Inside a servo motor's encoder, this part carries the sensor board over a spinning glass disc; the sensor may be at most 0.5 mm off its place, at up to about 95 °C. From the rear shield's flat face, 51 mm across, the board's underside must stand at 9.3 mm. The shield has an 18 mm bore on the shaft's axis, a 2 mm hole 3 deep at radius 21.5 and 30°, and three M2.5 threads at radius 22, from 60°. The board has 2 mm holes at radius 21.5, at 30° and 240°, and screw holes above the threads. A 13 mm hub turns through the middle, with an 18 mm flange from 4.8 mm up and a 26 mm disc up to 7 mm. Production is 20,000 a year.

The body is a spacer that must keep its height and place when hot. PPS-GF40 creeps little and takes up hardly any moisture, and moulding gives pins, pilot and holes in one shot.

It is a round cup, 41.6 mm across and 9.3 high, with walls and floor about 1.6 mm thick, so the disc has about 6 mm of air round it. A 17.9 mm pilot, 2 long, centres it in the shield; a 1.9 mm peg below clocks it. Two more 1.9 mm pins on top place the board. Each fit has 0.1 mm of play on diameter, well inside the sensor's 0.5 mm.

A 15 mm hole gives the hub 1 mm all round. Three lugs carry the clearance holes, so one set of screws clamps board and body to the shield and the plastic needs no threads. All features draw along the axis, with 1° of draft on the walls.

CAD program (build123d, mm):

```python
"""Encoder body."""

from math import cos, radians, sin
from build123d import *

DRAFT = 1
CLEAR = {2: 2.4, 2.5: 2.9, 3: 3.4, 4: 4.5}
COVER_AT = 89
HUB_AT = 90
HUB_D = 13
HUB_SEAT_Z = 5
DISC = (26, 11.6, 1)  # centred on its hub by its tracks, within 0.005, before the glue is cured
ARRAY = (5, 5, 0.9)
OPTICS_GAP = 1.4
BOARD_AT = HUB_AT + HUB_SEAT_Z + DISC[2] + OPTICS_GAP + ARRAY[2]
BODY_D, BODY_H, BODY_WALL, BODY_PILOT_D = 41.6, BOARD_AT - COVER_AT, 1.6, 18
BODY_PIN_R = 21.5
BODY_PIN_ANGLES = (30, 240)
BODY_PIN_D = 1.9
BODY_PIN_L = 2
BOARD_SCREW_R = 22
BOARD_SCREW_ANGLE = 60


def polar(radius, angle):
    return radius * cos(radians(angle)), radius * sin(radians(angle))


def circle_of(radius, count, start=0):
    return [polar(radius, start + 360 * k / count) for k in range(count)]


BOARD_HOLES = circle_of(BOARD_SCREW_R, 3, BOARD_SCREW_ANGLE)
BODY_PINS = [polar(BODY_PIN_R, angle) for angle in BODY_PIN_ANGLES]


def outline(corners):
    """A face through (x, y) corners; a third number rounds that corner."""
    with BuildSketch() as sketch:
        Polygon(*[c[:2] for c in corners], align=None)
        for x, y, radius in (c for c in corners if len(c) == 3):
            fillet(sketch.vertices().sort_by_distance((x, y, 0))[0], radius)
    return sketch.sketch


def upright(corners):
    """The same in the x-z plane: a half section to revolve, or a side view to extrude."""
    return Plane.XZ * outline(corners)


pilot = BODY_PILOT_D / 2 - 0.05
with BuildPart() as body:
    with BuildSketch():
        Circle(BODY_D / 2)
        with PolarLocations(BOARD_SCREW_R - 2, 3, BOARD_SCREW_ANGLE):
            SlotCenterToCenter(4, 6)
        with Locations([Rot(0, 0, angle) * Pos(BODY_PIN_R - 1, 0) for angle in BODY_PIN_ANGLES]):
            SlotCenterToCenter(2, 3)
    extrude(amount=BODY_H, taper=DRAFT)
    with BuildSketch(Plane.XY.offset(BODY_H)):
        Circle(BODY_D / 2 - BODY_WALL)
    extrude(amount=BODY_WALL - BODY_H, taper=DRAFT, mode=Mode.SUBTRACT)
    r = BODY_PIN_D / 2
    pin = revolve(upright([(0, 0), (r, 0), (r, BODY_PIN_L - 0.4), (r - 0.3, BODY_PIN_L), (0, BODY_PIN_L)]), Axis.Z, mode=Mode.PRIVATE)
    with Locations([(x, y, BODY_H) for x, y in BODY_PINS]):
        add(pin)
    with Locations(BODY_PINS[0]):
        add(pin, rotation=(180, 0, 0))
    revolve(upright([(0, 0), (pilot, 0), (pilot, -1.6), (pilot - 0.4, -2), (0, -2)]), Axis.Z)
    with BuildSketch(Plane.XY.offset(BODY_WALL)):
        Circle(HUB_D / 2 + 1)
    extrude(amount=-4, taper=DRAFT, mode=Mode.SUBTRACT)
    with BuildSketch(Plane.XY.offset(BODY_H)), Locations(BOARD_HOLES):
        Circle(CLEAR[2.5] / 2)
    extrude(amount=-BODY_H, taper=0.6, mode=Mode.SUBTRACT)

result = body.part
```
